A drone's outer wing plugs onto the inner wing, and this rib closes its inboard end. Datum: x aft from the joiner's axis, z up from the chord plane, in mm.

1. Skin insides, upper and lower: x −100: 24.1, −11.4; x 0: 32.9, −8.7; x 100: 21.9, −4.5; x 180: 5.2, −1.1. The wing runs from x −133 to 199.5.
2. Joiner tube, 24 in diameter, at (0, 13.9), 1.5° off square. It presses with 320 N at 3 g.
3. Steel pin, 8 in diameter, at (−85, 7.9), with a 12 mm head on the outboard face. It carries 120 N of twist and holds the wing on.
4. Connector body, 16 × 8, at (62, 11.9).
5. A 4 mm spar web crosses at x −50, swept 3.4° and slotted from below to mid-height. Its 10 × 2 caps lie on the skins.
6. Nose tape starts 10 mm outboard of the joint.
7. 200 a year.

The joiner and the pin load this rib through their holes, so bearing length decides its thickness. I choose 9 mm birch plywood, laser-cut, which still ends before the nose tape. The joiner then bears with 320 / (24 × 9) = 1.5 MPa and the pin with 120 / (8 × 9) = 1.7 MPa.

The joiner's hole is 24.3 mm, because the tube passes 1.5° off square and needs adhesive round it. The pin's hole is 8.3 mm.

A slot from the top down to mid-height takes the spar web, which is slotted from below, so the two interlock. It is 4.6 mm wide, to allow for the sweep across 9 mm. Shallow notches above and below let the caps run through against the skins.

With no tape here, the outline runs right into the nose. Two slots, at x 19 to 46 and 80 to 104, save weight on either side of the connector.

The part in build123d (millimetres):

```python
"""Outer root rib."""

import math
from build123d import *

BOND = 0.12  # glue line
SKIN = 1  # wing and tail skins
TAPE_BACK = 6
PANEL = 1110
DIHEDRAL = 1.5
JOINT_EDGES = (-134, 200)
PANEL_EDGES = (-26, 140)
EDGE = 1.3  # half of the trailing edge's thickness
FLANKS = {"belly": (0.042, 0.22, 0.08, 0.034), "fin": (0.078, 0.32, 0.13, 0.05)}  # slope of the flat, where it starts, two shape factors
SPAR_Z = 14
JOINER_D = 24
JOINER_IN = 250
SERVO_PLUG, SERVO_PLUG_AT = (16, 8), (62, 12)
PIN_D = 8
PIN_X = -85
PIN_Z = 8
ROOT_RIB_T = 9
WEB_AT = 0.25
MAIN_WEB_T = 4
CAP_W = 10
CAP_T = 2
HINGE_WEB_X = -9.5
WEB_T = 3
AILERON_CHORD = 42
AILERON_FROM = 399.5
CUT = Mode.SUBTRACT


def spot(place, *point):
    return (place * Pos(*point)).position


def mix(a, b, share):
    return a + (b - a) * share


def solve(rising, low=0.0, high=1.0):
    for _ in range(40):
        middle = (low + high) / 2
        low, high = (low, middle) if rising(middle) > 0 else (middle, high)
    return low


def bezier(points, t):
    while len(points) > 1:
        points = [[mix(u, v, t) for u, v in zip(a, b)] for a, b in zip(points, points[1:])]
    return points[0]


def outline(runs, place):
    """A closed wire: each run is a corner or the four points of a curve, and straight lines join the runs."""
    edges = []
    for run, following in zip(runs, runs[1:] + runs[:1]):
        if len(run) > 1:
            edges.append(Edge.make_bezier(*map(place, run)))
        if math.dist(run[-1], following[0]) > 1e-6:
            edges.append(Edge.make_line(place(run[-1]), place(following[0])))
    return Wire(edges)


def flank(kind, le, te, wall=0.0, drop=0.0):
    """One side of an aerofoil as (x, height), wall inside its surface: the curve from the nose, and the corner at the tail."""
    chord = te - le
    if kind == "crown":
        tail = (te - wall, EDGE - 0.8 * wall)
        return [(le + wall, 0), (le + 0.004 * chord + wall, 0.087 * chord + EDGE / 2 - 0.95 * wall), (le + chord / 3, 0.173 * chord + EDGE - 1.2 * wall), tail], tail
    slope, flat, knee, nose = FLANKS[kind]
    on_flat = lambda x: (x, slope * (te - x) + EDGE - wall + drop * (0.15 + (te - x) / chord))
    return [(le + wall, 0), (le + 0.002 * chord + wall + 0.05 * drop, nose * chord - wall + 0.8 * drop), on_flat(le + knee * chord), on_flat(le + flat * chord)], on_flat(te - wall)


def height(kind, edges, x, wall=0.0):
    curve, tail = flank(kind, *edges, wall)
    if x > curve[3][0]:
        return mix(curve[3][1], tail[1], (x - curve[3][0]) / (tail[0] - curve[3][0]))
    return bezier(curve, solve(lambda t: bezier(curve, t)[0] - x))[1]


WING_FOIL = ("crown", "belly")


def foil(y, edges, wall=0.0, kinds=WING_FOIL, drop=0.0, rise=0.0, blunt=0.0):
    (top, top_tail), (under, under_tail) = flank(kinds[0], *edges, wall), flank(kinds[1], *edges, wall, drop)
    x, high, low, broken = top_tail[0], top_tail[1] + rise + blunt, -under_tail[1] - blunt, (1.6 - 0.5 * wall) * bool(blunt)
    tail = [(x - broken, high), *[(x, high - broken), (x, low + broken)] * bool(blunt), (x - broken, low)]
    crown = [(x, z + rise * (z > 0)) for x, z in top[:3]] + [tail[0] if top[3] == top_tail else top[3]]
    runs = [crown, *([corner] for corner in tail), [(x, -z) for x, z in under[::-1]]]
    return outline(runs, lambda p: Vector(p[0], y, p[1]))


def outer_edges(y):
    return [mix(a, b, y / PANEL) for a, b in zip(JOINT_EDGES, PANEL_EDGES)]


def flat_face(edges, kind, x, y, swept=True):
    """A frame on the flat underside at x, y: z points inward, and y along the trailing edge if swept."""
    slope, sweep = FLANKS[kind][0], edges(y + 1)[1] - edges(y)[1]
    normal = Vector(-slope, slope * sweep, 1)
    along = Vector(sweep, 1, 0) if swept else Vector(0, 1, -slope * sweep)
    return Plane((x, y, -height(kind, edges(y), x)), x_dir=along.cross(normal), z_dir=normal).location


AILERON = flat_face(outer_edges, "belly", outer_edges(AILERON_FROM)[1] - AILERON_CHORD, AILERON_FROM)


def rib_blank(edges, kinds=WING_FOIL, flap=None, y=0.0, root=False):
    """A rib's outline as (x, z). It starts in the nose if root, or else behind the seam's tape, and ends short of the trailing edge, or at the web in front of a control surface"""
    face = Plane.XZ.to_local_coords(Face(foil(0, edges, SKIN + BOND, kinds)))
    start, end = -200 if root else edges[0] + TAPE_BACK + 0.5, [(edges[1] - 14, z) for z in (-40, 60)]
    if flap:
        along = spot(flap.inverse(), edges[1] - 60, y, 0).Y
        end = [(p.X, p.Z) for p in (spot(flap, HINGE_WEB_X - WEB_T - 0.02, along, z) for z in (-40, 60))]
    return face & Face(Wire.make_polygon([(start, -40), *end, (start, 60)]))


def lightening(edges, spans, kinds=WING_FOIL, rim=5.0):
    """Slots in a rib, each from one x to another, that follow its height."""
    slots = []
    for span in spans:
        tops, bottoms = ([height(kind, edges, x, SKIN) for x in span] for kind in kinds)
        width = min(*(t + b - 2 * rim for t, b in zip(tops, bottoms)), span[1] - span[0] - 2)
        a, b = (Vector(x, (t - u) / 2) for x, t, u in zip(span, tops, bottoms))
        with BuildSketch() as slot:
            with Locations((a + b) / 2):
                SlotOverall((b - a).length, width, rotation=math.degrees(math.atan2(b.Y - a.Y, b.X - a.X)))
        slots.append(slot.sketch)
    return slots


OUTER_ROOT_Y = 0.1 + ROOT_RIB_T / 2


def spar_line(y):
    """The outer spar at y: its x, and the heights of the middle of its top and bottom cap."""
    edges = outer_edges(y)
    x, sunk = mix(*edges, WEB_AT), 0.15 + CAP_T / 2
    return x, height("crown", edges, x, SKIN) - sunk, sunk - height("belly", edges, x, SKIN)


WEB_SWEEP = math.degrees(math.atan2(spar_line(PANEL)[0] - spar_line(0)[0], PANEL))


def through_outer(x, z, y):
    """Where a line along the inner wing's span crosses the outer panel at y, as the panel's (x, z)."""
    return x, z / math.cos(math.radians(DIHEDRAL)) - y * math.tan(math.radians(DIHEDRAL))


y = OUTER_ROOT_Y
thickness = ROOT_RIB_T

edges, (x, top, low) = outer_edges(y + thickness / 2), spar_line(y)
behind, root = y > AILERON_FROM, y == OUTER_ROOT_Y
if root:
    spans = [(19, 46), (80, 104)]
elif y < JOINER_IN:
    spans = [(edges[0] + 25, x - 11), (24, 75), (82, edges[1] - 68)]
else:
    spans = [(x + 11, edges[1] - 66)]
with BuildPart() as rib:
    with BuildSketch(Plane.XZ):
        add(rib_blank(edges, flap=AILERON if behind else None, y=y + thickness / 2, root=root))
        add(lightening(edges, spans, rim=7 if root else 4.5), mode=CUT)
        if y < JOINER_IN:
            with Locations(through_outer(0, SPAR_Z, y)):
                Circle(JOINER_D / 2 + 0.03 + thickness * 0.014, mode=CUT)
        if root:
            with Locations(through_outer(PIN_X, PIN_Z, y)):
                Circle(PIN_D / 2 + 0.14, mode=CUT)
            with Locations(through_outer(*SERVO_PLUG_AT, y)):
                Rectangle(SERVO_PLUG[0] + 0.2, SERVO_PLUG[1] + 0.4, mode=CUT)
        skew = thickness * math.tan(math.radians(WEB_SWEEP))  # notches for the caps, and half a slot for the web
        for z, width, towards in ((top - 1.55, CAP_W + 0.6, Align.MIN), (low + 1.35, CAP_W + 0.6, Align.MAX), ((top + low) / 2, MAIN_WEB_T + 0.1, Align.MIN)):
            with Locations((x, z)):
                Rectangle(width + skew, 40, align=(Align.CENTER, towards), mode=CUT)
    extrude(amount=thickness / 2, both=True)

result = rib.part
```
